A thin plastic cover closes the front of a driverless truck. Four brackets inside it, which must not mark its outer face, fix it to the chassis side plates.

From the fixing screw, with the side plate's inner face as zero:

- The plate is 10 mm thick. An M5 countersunk screw enters from outside.
- The plate's front edge lies 94 mm ahead of the screw. A notch in it begins 62 mm ahead and spans 30 mm above to 50 mm below the screw.
- The cover's inner face lies 12.8 mm outboard at 68 mm ahead, and closes in by 3° going forward. It is free for the bracket to 100 mm ahead.
- For service the cover slides forward and down at 27.5°, brackets included.

One pattern should serve both sides. 1,600 a year.

The bracket must reach from behind the side plate to the cover in front of it, so it is a Z. One leg, 82 mm long, lies on the plate's inner face. A short web crosses through the notch, and a 31 mm leg follows the cover.

That last leg is bent to the cover's 3°, so the adhesive layer stays even over its flat of 26 x 50 mm; the bend's outer radius takes the other 5 mm. An elastic adhesive needs about 2 mm; a leg that touched the cover would leave it no room, and the layer would force the cover outward. So the web stops 2 mm short of the cover: the leg's outer face lies 10.8 mm outboard at 68 mm ahead, where the cover's inner face is at 12.8 mm. The web stands about 6 mm ahead of the notch's end. With 50 mm of height it also leaves 25 mm below for the slanting way out.

It is laser cut from 2.5 mm DC01 and bent twice; the load is only a light cover. A 7 mm hole locates an M5 weld nut on the hidden side, so one screw from outside is enough. Zinc plating follows the welding and protects both.

The shape is the same above and below its middle. Turned over, it fits the other side.

CAD program (CadQuery, mm):

```python
"""Shell bracket; the shell is the cover. x and y are the truck's, x outboard and -y ahead; z is up from the screw. The brief's zero, the screw at the plate's inner face, is at (352, -298, 0)."""

import math
import cadquery as cq

PLATE = 10
SIDE_OUT = 362
SIDE_IN = SIDE_OUT - PLATE
SHELL_X = 366
SHELL_CORNER_Y = -410
SHELL_T = 3.5
DRAFT = 3
CLIP_SCREW_Y = -298
CLIP_WEB = -366
CLIP_T = 2.5
GLUE_T = 2  # elastic adhesive between the bracket and the shell
WELD_HOLES = {4: 6, 5: 7, 6: 8}


def sin(degrees):
    return math.sin(math.radians(degrees))


def cos(degrees):
    return math.cos(math.radians(degrees))


def tan(degrees):
    return math.tan(math.radians(degrees))


def wing(y, depth=0):
    """x of the shell's side, depth under its face."""
    return SHELL_X + (y - SHELL_CORNER_Y) * tan(DRAFT) - depth / cos(DRAFT)


tip = (wing(-397, SHELL_T + GLUE_T), -397)
wing_outer = (wing(CLIP_WEB, SHELL_T + GLUE_T), CLIP_WEB)
wing_inner = (wing(CLIP_WEB - CLIP_T, SHELL_T + GLUE_T + CLIP_T), CLIP_WEB - CLIP_T)
side_inner = (SIDE_IN, CLIP_WEB)
side_outer = (SIDE_IN - CLIP_T, CLIP_WEB - CLIP_T)

bracket = (
    cq.Workplane("XY")
    .polyline([
        tip,
        wing_outer,
        side_inner,
        (SIDE_IN, CLIP_SCREW_Y + 14),
        (SIDE_IN - CLIP_T, CLIP_SCREW_Y + 14),
        side_outer,
        wing_inner,
        (tip[0] - CLIP_T * cos(DRAFT), tip[1] + CLIP_T * sin(DRAFT)),
    ])
    .close()
    .extrude(25, both=True)
)

# bends: inside radius CLIP_T, outside radius one sheet thickness more
for (x, y), radius in [
    (wing_outer, 2 * CLIP_T),
    (wing_inner, CLIP_T),
    (side_inner, CLIP_T),
    (side_outer, 2 * CLIP_T),
]:
    bracket = bracket.edges(cq.selectors.NearestToPointSelector((x, y, 0))).fillet(radius)

screw_hole = (
    cq.Workplane("YZ", origin=(SIDE_IN, CLIP_SCREW_Y, 0))
    .circle(WELD_HOLES[5] / 2)
    .extrude(-CLIP_T)
)

result = bracket.cut(screw_hole)
```
